This part closes one side of a slope mower from its deck down, guards the cutter and carries two wheel motors.

Heights are from the axle line, which is 152 mm above the ground; lengths are from the machine's middle.

- The deck above is 974 mm long, with its underside at +2.
- The axles are at -373 and +373. Each motor's round body, 102 mm across and centred 38.5 above its axle, passes through this part; the axle itself stays outside.
- Each motor takes four M8 bolts, at (-44, -28), (-10, -52), (44, -54) and (76, -36) from its axle, seen from outside.
- A 4 mm backing plate sits behind each motor.
- A wheel blow of 650 N acts 83 mm outboard.
- The blades come down to -97 and must stay covered. Keep 40 mm clear of the ground.
- 600 a year, half for each side.

One flat plate does both jobs, guard and motor mount. I cut it by laser from 3 mm S235, which welds easily to the deck and the backing plates.

It runs the deck's full 974 mm without a joint. Its lower edge is at -102, so it reaches 5 mm below the lowest blade and still clears the ground by 50 mm. The two lower corners are rounded by 3 mm.

Each motor body gets an arc of 104 mm diameter, which leaves 1 mm all round. The arc breaks the top edge only 15.5 mm deep, so the plate below it stays whole. The bolt holes are 9 mm, and the nearest has 23 mm of steel between it and the arc.

The wheel blow puts 650 x 83 = 54 N m into each motor's seat, which is why the backing plate has to share it.

Both motor patterns face the same way, so the plate turned end for end fits the other side. One drawing covers all 600.

CAD program (CadQuery, mm):

```python
"""Side skirt. One plate a side, with y = 0 at the axles' height; turned end for end it serves the other side."""

import cadquery as cq

CLEAR = {3: 3.4, 4: 4.5, 5: 5.5, 6: 6.6, 8: 9, 10: 11}  # clearance holes by thread
WHEELBASE = 746
TYRE_D = 304
AXLE_Z = TYRE_D / 2
DECK_L = 974
DECK_T = 3
DECK_Z = 157
UNDER_Z = DECK_Z - DECK_T
SKIRT_T, SKIRT_Z = 3, 50
MOTOR_V = 38.5
MOTOR_NOTCH_D = 104
MOTOR_LUGS = ((-44, -28), (-10, -52), (44, -54), (76, -36))


def motor_seat(x):
    """What a gear motor on the axle at x needs cut away: the notch for its can, and its bolt holes."""
    return (
        cq.Workplane("XY")
        .pushPoints([(x, MOTOR_V)])
        .circle(MOTOR_NOTCH_D / 2)
        .extrude(SKIRT_T)
        .pushPoints([(x + u, v) for u, v in MOTOR_LUGS])
        .circle(CLEAR[8] / 2)
        .extrude(SKIRT_T)
    )


skirt = (
    cq.Workplane("XY", origin=(0, SKIRT_Z - AXLE_Z, 0))
    .box(DECK_L, UNDER_Z - SKIRT_Z, SKIRT_T, centered=(True, False, False))
    .faces("<Y")
    .edges("|Z")
    .fillet(3)
)
for x in (-WHEELBASE / 2, WHEELBASE / 2):
    skirt = skirt.cut(motor_seat(x))

result = skirt
```
